Under the foot end of a patient table hangs a sheet-metal housing round a drive motor. Design its near end wall, 12 a year; the housing weighs about 6 kg and hangs by its two end walls.

Distances are back from the housing's front sheet and down from the table deck's underside. Two M5 screws come down through the deck at 88 and 258 back, 21 mm inward from the wall's outer face. Just 1 mm outside that face is the table's frame. The front sheet, 3 mm thick, goes 292 down and carries three level ribs, 12 mm proud, 40 wide at the root and 16 at the crest, centred 122, 177 and 232 down; their ends must be closed. The motor and its cable reach 220 back and 180 down. One more sheet will be rolled to follow the wall's outline and close the rear and underside. Staff brush past it with their legs.

Legs brush past, so I give the wall a quarter-round outline: 291 mm back and 292 down, with the lower rear corner rounded to 275 mm. That leaves no sharp corner at the rear, and the closing sheet needs only one rolled curve. A square lower front corner would still catch a leg, so the blank is cut there to a 3 mm radius. That is the front sheet's thickness, so the closing sheet behind it keeps its one curve. The front sheet's own lower edge, if left square, would stand 1.2 mm proud of the rounding; I ask its designer to have it ground flush with the wall after welding. The wall's outer edges lie within 3 mm of the welds, so they are drawn sharp, and ground to 1 mm after welding and before painting. The motor fits inside with room for its cable.

It is 3 mm 5052, which bends without cracking and welds to the other sheets. The blank is laser-cut and takes one bend.

That bend makes the flange the housing hangs by. It turns inward, because the frame leaves only 1 mm outside, and lies flat under the deck, 35 mm wide. Two pressed-in M5 nuts sit in 6.4 mm holes, so the screws can be driven from above with no hand inside. At 3 kg per wall they are barely loaded.

On the front edge three tapered teeth, 12 mm proud, match the ribs' section and close their ends. They also show the welder where each rib goes.

The model, in CadQuery:

```python
"""Near pod side."""

import cadquery as cq


def grid(xs, ys):
    return [(x, y) for x in xs for y in ys]


CLINCH_D = 6.4
GUIDE_H = 40
FLOAT_SEAT = 2
TOP_Z, PAD_THICK, SKIN_T, BOARD_THICK, CARRIER_T = 1020, 20, 4, 32, 12
DECK_T = 20
DECK_HALF = 308
POD_X, POD_Z, POD_END, POD_R, POD_T, POD_FLANGE = 2002, 600, 2293, 275, 3, 32
POD_BOLTS = grid((2090, 2260), (-286, 286))  # screws through the deck, for both end walls


BOARD_Z = TOP_Z - PAD_THICK - SKIN_T - BOARD_THICK
CARRIER_Z = BOARD_Z - SKIN_T - CARRIER_T
DECK_TOP = CARRIER_Z - GUIDE_H + 2 * FLOAT_SEAT
DECK_Z = DECK_TOP - DECK_T
POD_HALF, POD_RIBS = DECK_HALF - POD_T - 1, [POD_Z + 60 + 55 * k for k in range(3)]


def rib_section():
    return [(0, -20), (0, 20), (-12, 8), (-12, -8)]


POD_TOP = DECK_Z - 2 * POD_T - 1  # where the sides' flanges begin


def make_near_pod_side():
    """The quarter-round pod covers a drive motor, and hangs by the flanges of its sides, the end walls.
    x runs back, with the front sheet's face at 2002; y runs up, with the deck's underside at 892; z runs outward from the wall's inner face."""
    t, teeth = POD_T, [(POD_X + x, z + rise) for z in POD_RIBS[::-1] for x, rise in rib_section()[1:] + rib_section()[:1]]
    flange = (
        cq.Workplane("YZ", origin=(POD_X, 0, 0))
        .moveTo(POD_TOP - 5, 0)
        .lineTo(POD_TOP, 0)
        .tangentArcPoint((t + 1, -(t + 1)))
        .lineTo(DECK_Z - t, -POD_FLANGE)
        .lineTo(DECK_Z, -POD_FLANGE)
        .lineTo(DECK_Z, -(t + 1))
        .tangentArcPoint((-(2 * t + 1), 2 * t + 1))
        .lineTo(POD_TOP - 5, t)
        .close()
        .extrude(POD_END - POD_X)
    )
    # The front corner's radius ends where the front sheet does. The outer edges are ground to 1 mm after welding.
    side = (
        cq.Workplane("XY")
        .polyline([(POD_X, POD_Z), (POD_END, POD_Z), (POD_END, POD_TOP - 5), (POD_X, POD_TOP - 5), *teeth])
        .close()
        .extrude(t)
        .edges("|Z").edges("<Y").edges("<X").fillet(t)
        .edges("|Z").edges("<Y").edges(">X").fillet(POD_R)
    )
    bolt_holes = (
        cq.Workplane("XZ", origin=(0, DECK_Z, 0))
        .pushPoints([(x, y - POD_HALF) for x, y in POD_BOLTS if y > 0])
        .circle(CLINCH_D / 2)
        .extrude(t)
    )
    return side.union(flange).cut(bolt_holes)


result = make_near_pod_side()
```
